A laser scanner on the vehicle's corner sits under a small bent hood, which people will knock and lean on. Two stiffeners, one at each side, should keep the hood's roof from folding down. Design the stiffener.

Datum: the scanner's vertical axis, and the roof of the box that it stands on. The hood's back plate has its front face 70 behind the axis. The hood's roof has its underside at 88 and reaches 28 in front of the axis. The inner corner between them has a 3 mm radius. The hood is 3 mm stainless sheet, and the stiffeners' outer faces will be 31 from the middle.

The scanner is 50 across and 52 high. It must see 270 degrees round the front, through a window from 0 to 43. We use 80 stiffeners a year.

The view decides the shape. Behind the scanner 90 degrees may be hidden, so the stiffener can be solid there but must stay above the window everywhere else.

It is an inverted L, laser-cut from 3 mm stainless 304 like the hood, for welding to it. The upright leg is 30 wide and stands from 40 to 70 behind the axis. Its front edge, 31 out and 40 back, hides atan(31/40) = 38 degrees a side, which leaves 284 degrees open.

The arm runs under the roof to 24 in front of the axis, 4 short of the hood's edge. It is 29 deep at the leg, where the bending is greatest, and tapers to 12 at the tip. Its lower edge stays at 59 or higher, clear of the scanner's top.

The upper rear corner is cut off by 3 × 3, so that it passes the hood's bend radius.

The part in FreeCAD (millimetres):

```python
"""Hood gusset, drawn flat: x points to the rear from 8 behind the scanner's axis, y points up from the box's roof, and z = 0 is the middle of the sheet."""

import FreeCAD as App
import Part
from FreeCAD import Vector

LIDAR_T = 3
VISOR_H = 91
VISOR_BACK = 65
VISOR_NOSE = -36
GUSSET_LEG = 30  # leaves the lidar 284 degrees of view


back, top, nose = VISOR_BACK - LIDAR_T, VISOR_H - LIDAR_T, VISOR_NOSE + 4
points = [(back, 0), (back, top - LIDAR_T), (back - LIDAR_T, top), (nose, top), (nose, top - 12), (back - GUSSET_LEG, top - 29), (back - GUSSET_LEG, 0)]
outline = Part.makePolygon([Vector(x, y, -LIDAR_T / 2) for x, y in points + points[:1]])
gusset = Part.Face(outline).extrude(Vector(0, 0, LIDAR_T))

result = gusset
Part.show(result)
```
